- Closes the encoder on the rear of a servo motor to IP65 and lets its lead out; 30,000 a year.
- Datum: bracket's rear face z = 0, z rearward, x toward the lead.
- Bracket outline: 80 mm across flats, corner recesses 25.5 mm from the axis. M3 threads at (20, 34) and every 90°.
- Bracket screw heads: 7 mm across, 4 mm high, on an 84 mm circle, first at 31.5°.
- Inside: an encoder base 67 mm long across y and 14 mm wide at its ends, a 52 mm board, a socket and a wire loop, up to z = 18.
- Lead: 6.4 mm, leaving sideways and forward. Its inner plug, 7.5 × 2.9 mm, must pass through.
- Lead seal: rubber bush 10.2 mm across, 4.5 mm long plus a 118° cone, pressed in by a 12 × 23.6 mm clamp with two 2.2 mm thread-forming screws 17 mm apart.
- Room: 35 mm behind the bracket, 60 mm from the axis.
- In front of the cover on the lead's side: the motor's power outlet, 36 mm wide. It reaches 46.5 mm from the axis at z = 0 and 53 mm at z = -10; boss, clamp and lead must clear it.

A closed box with wells, notches and a lead boss is a moulding; PBT-GF30 V0 stands the motor's heat. Walls are 2.2 mm with 1° of draft, and the roof's inside lies at z = 19.8, clear of the wire loop.

The rim stands at z = 0.8, so a 1 mm gasket is squeezed by 20%. The M3 screws sit in wells from behind. Holes of 4.5 mm in the wells' floors take steel sleeves 3 mm long, which bear on the bracket and carry the screw force. Notches 12.6 mm wide clear the bracket's screw heads.

The lead's boss has a face sloping at 28°, so the lead heads forward and needs no room behind. A slide forms the slope. The 10.2 mm bush seat, 5 mm deep, and the screw pilots are then drilled square to it. An 8.2 mm hole continues inward; the 7.5 × 2.9 mm plug measures 8.0 mm across its diagonal and passes. The boss is cored out in pockets to avoid a thick lump.

The part in build123d (millimetres):

```python
"""Encoder cover.

z runs rearward from the motor's mounting face, so the bracket's rear face, the brief's z = 0, lies at COVER_Z = 90 here.
"""

import math
from build123d import *

FLANGE = 80  # the body's width across its flats
COVER_Z = 90  # rear face of the rear bracket
LENGTH = 112
FLAT = 32  # width of the four flats
LOBE_FALL = 0.8  # each side falls by this from its flat to its lobes
LOBE_R = 4
RECESS = 25.5  # from the axis to the walls of the corner recesses
RECESS_R = 8
TIE_PCD = 84  # M4 screws of both brackets
TIE_ANGLE = 31.5
DRAFT = 1
JIG_DRILL_POINT = 118
LIMITER_OD = 4.5
SCREW_PILOT_D = 1.8
COVER_INSET = 0.2
COVER_WALL = 2.2
COVER_CHAMFER = 0.4
COVER_GASKET_T = 1  # all seals are of peroxide-cured nitrile for 125 C, the flat ones 50 Shore A
SQUEEZE = 0.2  # share of their thickness by which the flat gaskets are squeezed
RIM_Z = COVER_Z + COVER_GASKET_T * (1 - SQUEEZE)
TIE_RELIEF_D, TIE_RELIEF_Z = 12.6, 96  # notches over the rear bracket's screws
COVER_SCREW = (20, 34)
WELL_D, WELL_Z = 6.4, 93
GABLE_W = 24
GABLE_SLOPE = 28
GABLE_SEAT = (47.9, 98.4)  # x and z of the middle of the sloping seat
GABLE_REAR_X = 46.5
CLAMP_H = 12
CLAMP_SCREWS = 17
ENCODER_BUSH_D = 10.2
ENCODER_BUSH_SEAT = 5
CLAMP_PILOT_DEEP = 5
PASSAGE_W, PASSAGE_H, PASSAGE_Z = 7.4, 5, 100  # cored, from the bush's seat into the cover
WIRE_HOLE_D, WIRE_HOLE_DEEP = 8.2, 15  # drilled in line with the lead; the board plug passes it
GABLE_WALL, GABLE_RIB_Y = 1.6, 5.8  # the boss is cored out from the rear and from under the clamp
GABLE_FLOOR = [(47.3, 106.6), (43.8, 107), (39.8, 109.1)]  # x and z of the middle pocket's floor
GABLE_SIDE_FLOOR = [(47.3, 101.2), (43.2, 103.4), (39.8, 97)]
GABLE_SLOT_Z, GABLE_SLOT_H = 95.3, 2.2
ON_Z = (Align.CENTER, Align.CENTER, Align.MIN)


def slope(angle):
    return math.tan(math.radians(angle))


def polar(radius, angle):
    return radius * math.cos(math.radians(angle)), radius * math.sin(math.radians(angle))


def circle_of(pcd, count, first):
    return [polar(pcd / 2, first + 360 / count * k) for k in range(count)]


def four_times(*corners):
    """The corners of one quarter, repeated round the axis."""
    out = []
    for _ in range(4):
        out += corners
        corners = [(-c[1], c[0], *c[2:]) for c in corners]
    return out


TIES = circle_of(TIE_PCD, 4, TIE_ANGLE)
COVER_SCREWS = four_times(COVER_SCREW)
CLAMP_HOLES = [(0, side * CLAMP_SCREWS / 2) for side in (-1, 1)]
SEAT = Plane(origin=(GABLE_SEAT[0], 0, GABLE_SEAT[1]), x_dir=(slope(GABLE_SLOPE), 0, 1), z_dir=(1, 0, -slope(GABLE_SLOPE)))


def figure(corners, plane=Plane.XY):
    """A closed outline through corners (u, v), or (u, v, radius) where they are rounded."""
    with BuildSketch(plane) as sketch:
        Polygon(*[c[:2] for c in corners], align=None)
        for u, v, radius in (c for c in corners if len(c) == 3):
            fillet(sketch.vertices().sort_by_distance((u, v, 0))[0], radius)
    return sketch.sketch


def half_section(*corners):
    """The section (r, z) of a round piece."""
    return figure(corners, Plane.XZ)


def body_corners(inset=0):
    """The outline that frame, brackets and cover share: four flats, eight lobes and four recesses for the mounting bolts."""
    fall = LOBE_FALL / (RECESS - FLAT / 2)
    flat, crease, recess = FLANGE / 2 - inset, FLAT / 2 - inset * math.tan(math.atan(fall) / 2), RECESS - inset
    lobe = flat - fall * (recess - crease)
    return four_times((flat, crease), (lobe, recess, LOBE_R - inset), (recess, recess, RECESS_R + inset), (recess, lobe, LOBE_R - inset), (crease, flat))


def body_outline(z, inset=0):
    return figure(body_corners(inset), Plane.XY.offset(z))


def drafted_body(start, end, inset=0):
    """A length of that outline that narrows rearward."""
    with BuildPart() as body:
        loft([body_outline(start, inset), body_outline(end, inset + (end - start) * slope(DRAFT))], ruled=True)
    return body.part


def drilled_hole(d, deep):
    """A blind hole from z = 0 down, with the drill's point."""
    with BuildPart() as hole:
        revolve(half_section((0, 0), (d / 2, 0), (d / 2, -deep), (0, -deep - d / 2 / slope(JIG_DRILL_POINT / 2))), Axis.Z)
    return hole.part


def pin(d, height, draft=DRAFT):
    """A drafted round boss or core pin that is d across at z = 0 and narrows upward."""
    with BuildPart() as cone:
        Cone(d / 2, d / 2 - height * slope(draft), height, align=ON_Z)
    return cone.part


def gable_corners():
    """The encoder outlet's boss in side view (x, z)."""
    foot, ridge = (SEAT.from_local_coords((u, 0, 0)) for u in (-CLAMP_H / 2, CLAMP_H / 2 + 1))
    wall = FLANGE / 2 - COVER_INSET
    return [(wall - 1.5, RIM_Z), (wall, RIM_Z), (foot.X, foot.Z), (ridge.X, ridge.Z), (GABLE_REAR_X, LENGTH), (wall - 1.5, LENGTH)]


def gable_pocket(floor, y_from, y_to):
    """A pocket in the rear of the boss."""
    front, rear = floor[-1][0], floor[0][0]
    with BuildPart() as pocket:
        with BuildSketch(Plane.XY.offset(LENGTH)):
            with Locations((front, y_from)):
                RectangleRounded(rear - front, y_to - y_from, 0.8, align=Align.MIN)
        extrude(amount=min(z for _, z in floor) - LENGTH, taper=DRAFT)
        extrude(figure([*floor, (front, LENGTH), (rear, LENGTH)], Plane.XZ), GABLE_W, both=True, mode=Mode.INTERSECT)
    return pocket.part


def slide_pins():
    """What is cored along x under the clamp: the room behind the bush's seat, and a slot beside each screw."""
    start, wall = GABLE_SEAT[0] + 3, FLANGE / 2 - COVER_INSET
    inner, outer = GABLE_RIB_Y, GABLE_W / 2 - GABLE_WALL
    with BuildPart() as pins:
        with BuildSketch(Plane.YZ.offset(start)):
            with Locations((0, PASSAGE_Z)):
                SlotOverall(PASSAGE_W, PASSAGE_H)
        extrude(amount=wall - 2 * COVER_WALL - start, taper=DRAFT)
        with BuildSketch(Plane.YZ.offset(start)):
            with Locations(*[(side * (inner + outer) / 2, GABLE_SLOT_Z) for side in (-1, 1)]):
                SlotOverall(outer - inner, GABLE_SLOT_H)
        extrude(amount=wall - start, taper=DRAFT)
    return pins.part


def cover_room():
    """The inside of the cover, less the columns in its eight lobes."""
    high = LENGTH - COVER_WALL - RIM_Z
    with BuildPart() as room:
        add(drafted_body(RIM_Z, RIM_Z + high, COVER_INSET + COVER_WALL))
        for places, d in ((COVER_SCREWS, WELL_D), (TIES, TIE_RELIEF_D)):
            column = pin(d + 4, high, -DRAFT)
            with Locations(*[(x, y, RIM_Z) for x, y in places]):
                add(column, mode=Mode.SUBTRACT)
    return room.part


def relief_pins():
    """Room for the heads of the rear bracket's screws; the lobes behind them are cored out."""
    relief, core = pin(TIE_RELIEF_D, TIE_RELIEF_Z - RIM_Z), pin(WELL_D, LENGTH - COVER_WALL - RIM_Z)
    with BuildPart() as pins:
        with PolarLocations(0, 4):
            with Locations((*TIES[0], RIM_Z)):
                add(relief)
            with Locations((*COVER_SCREW[::-1], RIM_Z)):
                add(core)
    return pins.part


def cover_moulding():
    high = LENGTH - RIM_Z
    with BuildPart() as cover:
        add(drafted_body(RIM_Z, LENGTH, COVER_INSET))
        with BuildPart() as gable:
            with BuildSketch(Plane.XY.offset(RIM_Z)):
                Rectangle(2 * FLANGE, GABLE_W)
            extrude(amount=high, taper=DRAFT)
            extrude(figure(gable_corners(), Plane.XZ), GABLE_W, both=True, mode=Mode.INTERSECT)
        chamfer(cover.faces().sort_by(Axis.Z)[-1].edges(), COVER_CHAMFER)
        add(cover_room(), mode=Mode.SUBTRACT)
        add(relief_pins(), mode=Mode.SUBTRACT)
        add(slide_pins(), mode=Mode.SUBTRACT)
        middle, inner, outer = GABLE_RIB_Y - GABLE_WALL / 2, GABLE_RIB_Y + GABLE_WALL / 2, GABLE_W / 2 - GABLE_WALL
        for floor, y_from, y_to in ((GABLE_FLOOR, -middle, middle), (GABLE_SIDE_FLOOR, inner, outer), (GABLE_SIDE_FLOOR, -outer, -inner)):
            add(gable_pocket(floor, y_from, y_to), mode=Mode.SUBTRACT)
        well = pin(WELL_D, LENGTH - WELL_Z, -DRAFT)
        with Locations(*[(x, y, WELL_Z) for x, y in COVER_SCREWS]):
            add(well, mode=Mode.SUBTRACT)
            Hole(LIMITER_OD / 2)
    return cover.part


with BuildPart() as cover:
    add(cover_moulding())
    seat, pilot = drilled_hole(ENCODER_BUSH_D, ENCODER_BUSH_SEAT), drilled_hole(SCREW_PILOT_D, CLAMP_PILOT_DEEP)
    with Locations(SEAT.location):  # square to the sloping face: the bush's seat, the wires' hole and the pilots of the clamp's screws
        add(seat, mode=Mode.SUBTRACT)
        Hole(WIRE_HOLE_D / 2, WIRE_HOLE_DEEP)
        with Locations(*CLAMP_HOLES):
            add(pilot, mode=Mode.SUBTRACT)

result = cover.part
```
